Someone will unscrew the cushion needle of a pressurised cylinder too far, and it must not come out. This part stops it.

The needle has a 4.9 mm head with a screwdriver slot across it and moves in a 5 mm hole. Around the mouth of that hole the aluminium cap has a recess 8 mm in diameter and 2.4 mm deep, narrowing to 7.8 mm over the last 0.5 mm. Nothing may stand above the recess, and the needle must stay adjustable from outside. Air pushes the needle out with about 33 N (17 bar on the 5 mm hole). A heavy hand on the M4 x 0.5 thread can jack it outward with about 250 N. Fitting happens after the needle is in, with no access from behind. We use 6,000 a year.

A plain ring pressed into the recess needs no thread and no second fixing. I turn it from C360 brass bar in one chucking.

The 3.8 mm hole lets a narrow screwdriver through and overlaps the 4.9 mm head by 0.55 mm all round. The outside is 8.04 mm, a 0.04 mm press in the 8 mm recess. I estimate that it holds around 600 N, against the 250 N of a heavy hand; a push-out test should confirm that, because the fit depends on both diameters.

Its leading edge tapers by 0.3 mm on the radius over 0.7 mm. That starts it straight and lets it about 0.4 mm into the narrower bottom of the recess, where the taper reaches 7.8 mm and meets the edge of the step. The last 0.1 mm to the floor takes a harder push and is not needed: at 2.2 mm thick the ring sits about 0.1 mm below the cap's surface when it meets the step, and about 0.2 mm when pressed right home.

The part in CadQuery (millimetres):

```python
"""Needle retainer."""

import cadquery as cq

NEEDLE_SPOT = (8, -24)
RETAINER_BORE, RETAINER_T, RETAINER_PRESS, RETAINER_LEAD = 3.8, 2.2, 0.04, (0.3, 0.7)  # a ring pressed into the cap stops the needle, with its O-ring still in the bore


def turned(profile):
    """A body of revolution about z through (radius, z)."""
    return cq.Workplane("XZ").polyline(profile).close().revolve(360, (0, 0), (0, 1))


outer, bore, (taper, lead) = (NEEDLE_SPOT[0] + RETAINER_PRESS) / 2, RETAINER_BORE / 2, RETAINER_LEAD
result = turned([(bore, 0), (outer - taper, 0), (outer, lead), (outer, RETAINER_T), (bore, RETAINER_T)])
```
